- Last gear of a small toy's drive; it turns the wheel axle and must not slip on it.
- Datum: face of the axle's 3 mm collar, on the axle's line. The gear goes on from the other end and stops here.
- Seat: 2 mm steel, knurled, 4.2 mm long from the datum.
- Mate: 11-tooth pinion, module 0.3, 20°, shifted +0.3. Its axis is parallel, 6.6 mm away, and its teeth reach 1.7 mm along the seat from the datum.
- Ratio 3:1 down, to 444 rpm, both ways.
- Torque 1.3 mN m running, 6.3 stalled.
- Room: radius 5.45 mm for the first 1.8 mm from the datum. Beyond that, the case floor is 2.25 mm below the axis.
- 200,000 a year, greased.

Three to one on eleven teeth gives 33. The pinion is shifted +0.3, so this gear takes -0.3 to keep the 6.6 mm centre distance. Its tips then reach 5.16 mm, inside the 5.45 mm trough.

Stalled, a tooth carries 6.3 / 4.95 = 1.3 N. Over a 1.4 mm face that is roughly 9 MPa at the root, light work for moulded acetal.

The grip on the axle needs more length than the teeth do. A hub 3.8 mm across therefore uses the whole 4.2 mm seat, and still clears the shallow part of the floor. A 0.4 mm fillet joins it to the toothed disc. The bore is 1.99 mm. Its lead-in is on the flat face, because that end meets the knurl first on the way to the collar.

The model, in build123d:

```python
"""Axle gear."""

import math
from build123d import *

DRAFT = 0.7
MODULE, SHIFT, BACKLASH = 0.3, 0.3, 0.05
AXLE_TEETH = 33
LEAD_IN = 0.2
GEAR_SEAT_D = 2
PRESS = 0.01
FACE = 1.4  # tooth width
AXLE_GEAR_LENGTH = 4.2
HUB_D = 3.8
ROOT_R = 0.4


def post(x, y, d, z0, z1, draft=DRAFT):
    """An upright boss or hole with its diameter at z0, which narrows toward z1."""
    plane, high = Plane((x, y, z0), z_dir=(0, 0, z1 - z0)), abs(z1 - z0)
    return Solid.make_cone(d / 2, d / 2 - high * math.tan(math.radians(draft)), high, plane) if draft else Solid.make_cylinder(d / 2, high, plane)


def teeth(count, shift):
    """The outline of an involute spur gear of 20 degrees, with a tooth on +x."""
    pitch, angle = MODULE * count / 2, math.radians(20)
    base, root, tip = pitch * math.cos(angle), pitch - MODULE * (1.25 - shift), pitch + MODULE * (1 + shift)
    involute = lambda a: math.tan(a) - a
    half = lambda r: (MODULE * (math.pi / 2 + 2 * shift * math.tan(angle)) - BACKLASH / 2) / (2 * pitch) + involute(angle) - involute(math.acos(min(base / r, 1)))
    at, low, step, edges = lambda r, a: (r * math.cos(a), r * math.sin(a)), max(base, root), 2 * math.pi / count, []
    for a in (k * step for k in range(count)):
        for side in (-1, 1):
            edges.append(Edge.make_three_point_arc(*(at(r, a + side * half(r)) for r in (low, (low + tip) / 2, tip))))
            if low > root:
                edges.append(Edge.make_line(at(root, a + side * half(low)), at(low, a + side * half(low))))
        edges += [Edge.make_line(at(tip, a - half(tip)), at(tip, a + half(tip))), Edge.make_line(at(root, a + half(low)), at(root, a + step - half(low)))]
    return Face(Wire(edges))


def bore(d, z0, z1, lead=0.15):
    """A hole along z with a lead-in at z0."""
    step = math.copysign(lead, z1 - z0)
    return Solid.revolve(Face(Wire.make_polygon([(0, 0, z0), (d / 2 + lead, 0, z0), (d / 2, 0, z0 + step), (d / 2, 0, z1), (0, 0, z1)])), 360, Axis.Z)


with BuildPart() as gear:
    extrude(teeth(AXLE_TEETH, -SHIFT), FACE, dir=(0, 0, -1))
    add(post(0, 0, HUB_D, -FACE, -AXLE_GEAR_LENGTH))
    fillet(gear.edges().filter_by(GeomType.CIRCLE).filter_by(lambda edge: edge.is_closed).sort_by(Axis.Z)[-1], ROOT_R)
    add(bore(GEAR_SEAT_D - PRESS, 0, -AXLE_GEAR_LENGTH, LEAD_IN), mode=Mode.SUBTRACT)

result = gear.part
```
